- Left side plate of a glass lifter's tilt latch. It locks the pane flat by holding a pin, and helps a cross rod lock it upright.
- Datum: tilt axis, s up the arm, t toward the arm's outer face.
- Pivot rod, 10 mm end: s 96, t 72. Cross rod, 10 mm end: s 96, t 24.
- Locked pin, 12 mm hardened: s 7, t 83. It arrives on an arc about the tilt axis, moving up toward the pivot, and must lock by itself.
- A 35 N spring pulls from s 290, t 99, and should press the latch shut.
- Sideways, the plate has from 14.4 mm off the bar's side to the pin's end at 26 mm.
- Flat: the pin pulls away from the pivot with 5.2 kN. Upright: 2.4 kN between the rods.
- Load must not open it. Outdoors; 300 a year.

A flat hook does it all. I lay its seat square to the line from pivot to pin, so the 5.2 kN passes through the pivot and can't turn the latch open. The seat has 1 mm of play to absorb welding scatter. The nose reaches 7 mm past the pin's centre, and a 55° ramp on its end lets the arriving pin push the hook aside.

The 20 mm shank runs beside the pin, 16 mm off the line of pull. In 7.9 mm plate that makes 157 MPa of bending plus 33 MPa of tension. 42CrMo4 hardened and tempered to 34 HRC, about 1050 MPa, has ample strength, and its nose resists wear. I go no harder, because from about 39 HRC the hydrogen from zinc plating can make a loaded hook crack.

Between the rods a 24 mm wide strip sees only about 20 MPa. The spring's M6 hole sits at s 108, t 103, 31 mm beyond the pivot, so its pull swings the hook in under the pin. The blank is laser cut, then drilled, hardened and zinc plated.

The part in CadQuery (millimetres):

```python
"""Latch link. Takes the spring, and hooks under the keeper pin with the pane flat."""

from math import atan2, cos, hypot, radians, sin, tan
import cadquery as cq

LATCH_S = 96
LATCH_PIVOT_T = 72
LATCH_LINK = 48
LATCH_ROD_T = LATCH_PIVOT_T - LATCH_LINK
LATCH_PLATE = 24
LATCH_HOLE = 10.1
LINK_THICK = 7.94
SPRING_STUD = (108, 103)
KEEPER_S = 7
KEEPER_T = 83
KEEPER_D = 12
NOSE_PLAY, NOSE_BITE, NOSE_LAND, NOSE_DEPTH, NOSE_RAMP, NOSE_SHANK, NOSE_ROUND = 1, 7, 3, 20, 55, 20, 5  # the link's hook


def latch_plate(spine, thread, thick):
    """A flat bar along the spine, from the catch rod past the pivot to a tapped hole."""
    knee, stud = spine
    half, radius = LATCH_PLATE / 2, LATCH_PLATE * 0.75
    turn = atan2(stud[0] - knee[0], stud[1] - knee[1])
    bend = (knee[0] + radius, knee[1] - radius * tan(turn / 2))  # centre of the bend

    def across(centre, distance):
        return (centre[0] - distance * cos(turn), centre[1] + distance * sin(turn))

    return (
        cq.Workplane("XY")
        .moveTo(LATCH_S - half, LATCH_ROD_T)
        .lineTo(LATCH_S - half, bend[1])
        .tangentArcPoint(across(bend, radius + half), relative=False)
        .lineTo(*across(stud, half))
        .tangentArcPoint(across(stud, -half), relative=False)
        .lineTo(*across(bend, radius - half))
        .tangentArcPoint((LATCH_S + half, bend[1]), relative=False)
        .lineTo(LATCH_S + half, LATCH_ROD_T)
        .tangentArcPoint((LATCH_S - half, LATCH_ROD_T), relative=False)
        .close()
        .pushPoints([(LATCH_S, LATCH_ROD_T)])
        .circle(LATCH_HOLE / 2)
        .pushPoints([stud])
        .circle(thread / 2)
        .extrude(thick)
    )


def hook(thick):
    """Laid out from the keeper pin, x away from the latch's pivot. The seat is square to that line, so no load opens the latch;
    the ramp swings the hook aside as the pane comes flat, and the spring draws it under the pin until its throat presses on it."""
    reach = (KEEPER_S - LATCH_S, KEEPER_T - LATCH_PIVOT_T)
    length = hypot(*reach)
    throat, seat = KEEPER_D / 2, KEEPER_D / 2 + NOSE_PLAY
    back, land, end = throat + NOSE_SHANK, seat + NOSE_LAND, seat + NOSE_DEPTH
    body = (
        cq.Workplane("XY")
        .polyline([(-length, throat), (seat, throat), (seat, -NOSE_BITE), (land, -NOSE_BITE), (end, (end - land) * tan(radians(NOSE_RAMP)) - NOSE_BITE),
                   (seat, back), (-length, back)])
        .close()
        .extrude(thick)
        .edges("|Z")
        .edges(cq.selectors.BoxSelector((0, 0, 0), (end + 1, back + 1, thick)))
        .fillet(NOSE_ROUND)
        .edges("|Z")
        .edges("<Y")
        .fillet(1)
    )
    place = cq.Plane(origin=(KEEPER_S, KEEPER_T, 0), xDir=(*reach, 0), normal=(0, 0, 1))
    return cq.Workplane(obj=body.val().moved(place.location))


plate = latch_plate([(LATCH_S, LATCH_PIVOT_T + LATCH_PLATE / 2), SPRING_STUD], 6, LINK_THICK)
edge = LATCH_S - LATCH_PLATE / 2
link = (
    plate.union(hook(LINK_THICK))
    .edges("|Z")
    .edges(cq.selectors.BoxSelector((edge - 0.01, LATCH_ROD_T + 1, 0), (edge + 0.01, LATCH_PIVOT_T, LINK_THICK)))
    .fillet(5)
    .cut(cq.Workplane("XY").center(LATCH_S, LATCH_PIVOT_T).circle(LATCH_HOLE / 2).extrude(LINK_THICK))
)

result = link
```
